This part closes the lower end of a syringe pump's drive and holds the feet of its screw and guide rods. Six go into each system, 150 a year. Take x from the pump's middle, y backwards from the front plate's face and z up from the pump's lower end.

1. Front plate: its rear face is at y = 6, with M3 x 12 screws at x = ±11, z = 9 that reach 6 mm in.
2. Sheet cover: inner faces at x = ±26 and y = 71, with M3 screws at x = ±15, z = 9 that reach 5 mm in.
3. Lead screw at (0, 28), in a 16 x 5 bearing whose lower face is at z = 12.5.
4. Two 8 mm rods at (±17.5, 23), with their lower ends at z = 3.
5. Bushes 12 mm across slide on the rods. They must land on metal at z = 16, with up to 400 N in all.
6. Other moving parts come down to z = 18.5.
7. Cooling air must enter the cover through this end.

Screw and rods must stay parallel, so all three seats are cut from above in one clamping of a 6061-T6 block, 52 x 65 x 18 mm. Only the screw threads in front and back need a jig. The block is anodised with its fits masked.

The bearing seat is 16 mm across and 5.5 deep, with a 13 mm hole below it that leaves a shoulder under the outer ring. Each rod has a blind 8 mm bore that ends at z = 3, so the rod stands on a 3 mm floor.

A 13 mm recess, 2 mm deep, surrounds each rod. Its floor at z = 16 is the stop. After the chamfers about 38 mm² of each bush touches it, so 400 N gives 400/77 = 5 MPa.

Air enters through a 38 x 19 mm opening behind the bearing. That leaves 4 mm of wall to the bearing seat, and 4 mm to the drilled ends of the rear threads. The top at z = 18 clears the moving parts by 0.5 mm.

CAD program (FreeCAD, mm):

```python
"""Foot block."""

import FreeCAD as App
import Part
from FreeCAD import Vector

PORT = 6.35  # 1/4-28 UNF fluid port with a flat bottom
PITCH = {2.5: 0.45, 3: 0.5, 4: 0.7, 5: 0.8, 6: 1, PORT: 0.907, 10: 1, 12: 1, 14: 1, 16: 1, 18: 1, 20: 1, 22: 1.5}
CORE = {2.5: 2.05, 3: 2.5, 4: 3.3, 5: 4.2, 6: 5, PORT: 5.5, 10: 9}
LEAD_IN = 0.5
PUMP_W = 54
PUMP_D = 72
PUMP_Z = 18
PLATE_T = 6
COVER_T = 1
OVER_DOWN = 1
SCREW_Y = 28
ROD_X = 17.5
ROD_Y = 23
ROD_D = 8
BUSH_OUT = 9
BUSH_COLLAR = 12
BLOCK_HALF, BLOCK_BACK, BLOCK_H, SEAT_DEPTH = PUMP_W / 2 - COVER_T, PUMP_D - COVER_T, 18, 15
FOOT_TOP = PUMP_Z + BLOCK_H
BEARING_D = 16
BEARING_W = 5
FOOT_BEARING_Z = FOOT_TOP - BEARING_W - LEAD_IN
CARRIAGE_Z = 44
LOWER_STOP = CARRIAGE_Z - BUSH_OUT - OVER_DOWN
PLATE_SCREW_X = 11
COVER_SCREW_X = 15
UP = Vector(0, 0, 1)
BACK = Vector(0, 1, 0)
FRONT = Vector(0, -1, 0)
BOTH = (-1, 1)


def level(points, z):
    return [(x, y, z) for x, y in points]


def block(x0, x1, y0, y1, z0, z1, r):
    """A pad or pocket, with upright corners of radius r."""
    box = Part.makeBox(x1 - x0, y1 - y0, z1 - z0, Vector(x0, y0, z0))
    upright = [e for e in box.Edges if e.BoundBox.ZLength > (z1 - z0) / 2]
    return box.makeFillet(r, upright)


def holes(shape, d, points, way, depth, lead=0):
    """Holes whose mouths lie at the points and look along the way."""
    inward = way * -1
    for p in points:
        mouth = Vector(*p)
        shape = shape.cut(Part.makeCylinder(d / 2, depth, mouth, inward))
        if lead:
            shape = shape.cut(Part.makeCone(d / 2 + lead, d / 2 - lead, 2 * lead, mouth, inward))
    return shape


def tapped(shape, d, points, way, depth):
    """Blind threads, drilled three pitches deeper."""
    shape = holes(shape, d, points, way, depth)
    return holes(shape, CORE[d], points, way, depth + 3 * PITCH[d])


ROD_AT = [(s * ROD_X, ROD_Y) for s in BOTH]


def make_foot_block():
    foot = block(-BLOCK_HALF, BLOCK_HALF, PLATE_T, BLOCK_BACK, 0, BLOCK_H, 2)
    foot = foot.cut(block(-19, 19, 40, 59, 0, BLOCK_H, 6))  # cooling air comes in here
    foot = holes(foot, BEARING_D, [(0, SCREW_Y, BLOCK_H)], UP, FOOT_TOP - FOOT_BEARING_Z, LEAD_IN)
    foot = holes(foot, 13, [(0, SCREW_Y, BLOCK_H)], UP, BLOCK_H)
    foot = holes(foot, BUSH_COLLAR + 1, level(ROD_AT, BLOCK_H), UP, FOOT_TOP - LOWER_STOP)  # these floors are the lower stop
    foot = holes(foot, ROD_D, level(ROD_AT, LOWER_STOP - PUMP_Z), UP, LOWER_STOP - FOOT_TOP + SEAT_DEPTH, LEAD_IN)
    foot = tapped(foot, 3, [(s * PLATE_SCREW_X, PLATE_T, BLOCK_H / 2) for s in BOTH], FRONT, 7.5)
    foot = tapped(foot, 3, [(s * COVER_SCREW_X, BLOCK_BACK, BLOCK_H / 2) for s in BOTH], BACK, 6.5)
    return foot.removeSplitter()


result = make_foot_block()
Part.show(result)
```
